- Task: split the cooled oil of a vacuum pump between its two bearings.
- Datum: axis of the incoming tube.
- Inlet: steel tube Ø12 × 1.5, held by an M16 × 1 union nut with cutting ring (24° cone). The tube's end goes 6 into the fitting, and the joint must come apart for service.
- Outlets: two steel tubes Ø8 × 1.5, leaving on the opposite side, parallel to the axis and 5 to each side of it. They are joined for good and need 8 of insertion.
- Each branch ends in a Ø3 jet at its bearing, which must stay the narrowest point.
- Oil at up to 80 °C, up to 0.4 bar over atmosphere. It must stay tight under vibration.
- A spanner must hold the fitting while the nut is turned.
- Quantity: 3,000 a year.

Every feature lies parallel to one axis, so the tee is turned from hexagon bar, and the bar's own flats, 22 across, take the spanner. Steel suits a cut thread and silver brazing to steel tubes.

The inlet end has the M16 × 1 thread, the 24° cone and a Ø12.1 socket, 6 deep to a stop. Thread and cone are turned in one holding, so the cutting ring seats evenly.

The other face has two sockets, Ø8.1 × 8, which leave 0.05 all round for braze. At 10 between centres, 1.9 of metal stays between them.

A Ø9 bore comes down from the inlet to 11 above the branch face. Two Ø5 ways, the same bore as the tubes, come up from the sockets to 13.5 and break into its side. Each opening is at least 4.5 × 2.5 = 11 mm², more than the jet's 7. The tee is 24 long in all, and no cross-drilling has to be plugged.

The part in CadQuery (millimetres):

```python
"""Oil tee."""

from math import cos, radians, tan
import cadquery as cq

DRILL_POINT = 140
HSS_POINT = 118
THREAD_RELIEF = 1.6  # pitches, in width and off the diameter
COIL_TUBE = 12
FEED_TUBE = 8
TUBE_WALL = 1.5
TEE_SPAN = 10
TEE_FLATS = 22
TEE_HEX_L = 15
TEE_L = 24
TEE_WAYS = (11, 13.5)
BRAZE_PLAY = 0.1
TEE_THREAD = (16, 1)
TEE_CONE_D = 13.5
TEE_CONE = 24
TEE_SOCKET = 6
SOCKET = 8
SIDES = (1, -1)  # drive end, fan end


def turned(profile):
    """Revolves (length, radius) corners about Z."""
    return (
        cq.Workplane("XZ")
        .polyline([(r, z) for z, r in profile])
        .close()
        .revolve(360, (0, 0), (0, 1))
    )


def threaded_end(size, tip, shoulder):
    """An outside thread as (length, radius) corners, from its chamfered tip to its relief at the shoulder."""
    r, edge = size[0] / 2, round(0.7 * size[1], 1)
    relief = round(THREAD_RELIEF * size[1], 1)
    root = r - relief / 2
    return [(tip, r - edge), (tip - edge, r), (shoulder + relief, r), (shoulder + relief, root), (shoulder, root)]


def hexagon_face(flats, at, way):
    """The chamfer of 30 degrees on a hexagon that lies along way from this face."""
    return [(at, 0.48 * flats), (at + way * 0.07 * flats, 0.6 * flats)]


TEE_MOUTHS = [(side * TEE_SPAN / 2, 0, 0) for side in SIDES]


def tee_ends():
    """The face with the two branches and the threaded end, each from its tip to the corners of the hexagon."""
    return hexagon_face(TEE_FLATS, 0, 1), [*threaded_end(TEE_THREAD, TEE_L, TEE_HEX_L), *hexagon_face(TEE_FLATS, TEE_HEX_L, -1)]


def tee_bore():
    """The cone of the cutting ring and the socket of the cooler's tube, as (length, radius) corners from the mouth."""
    r, stop = (COIL_TUBE + BRAZE_PLAY) / 2, TEE_L - TEE_SOCKET
    return [(TEE_L, TEE_CONE_D / 2), (TEE_L - (TEE_CONE_D / 2 - r) / tan(radians(TEE_CONE / 2)), r), (stop, r), (stop, COIL_TUBE / 2 - TUBE_WALL)]


def tee_branch():
    """The socket of a feed pipe and the way behind it, both ending in the drill's point."""
    socket, way = (FEED_TUBE + BRAZE_PLAY) / 2, FEED_TUBE / 2 - TUBE_WALL
    slope = tan(radians(HSS_POINT / 2))
    return [
        (0, 0),
        (0, socket),
        (SOCKET, socket),
        (SOCKET + (socket - way) / slope, way),
        (TEE_WAYS[1], way),
        (TEE_WAYS[1] + way / slope, 0),
    ]


# Shares the cooled oil between the two bearings; their pipes are brazed in side by side
lower, upper = tee_ends()
tee = (
    cq.Workplane("XY")
    .polygon(6, TEE_FLATS / cos(radians(30)))
    .extrude(TEE_L)
    .intersect(turned([(0, 0), *lower, *reversed(upper), (TEE_L, 0)]))
)

way_r = COIL_TUBE / 2 - TUBE_WALL
way_tip = TEE_WAYS[0] - way_r / tan(radians(DRILL_POINT / 2))
tee = tee.cut(turned([(TEE_L, 0), *tee_bore(), (TEE_WAYS[0], way_r), (way_tip, 0)]))

for mouth in TEE_MOUTHS:
    tee = tee.cut(turned(tee_branch()).translate(mouth))

result = tee
```
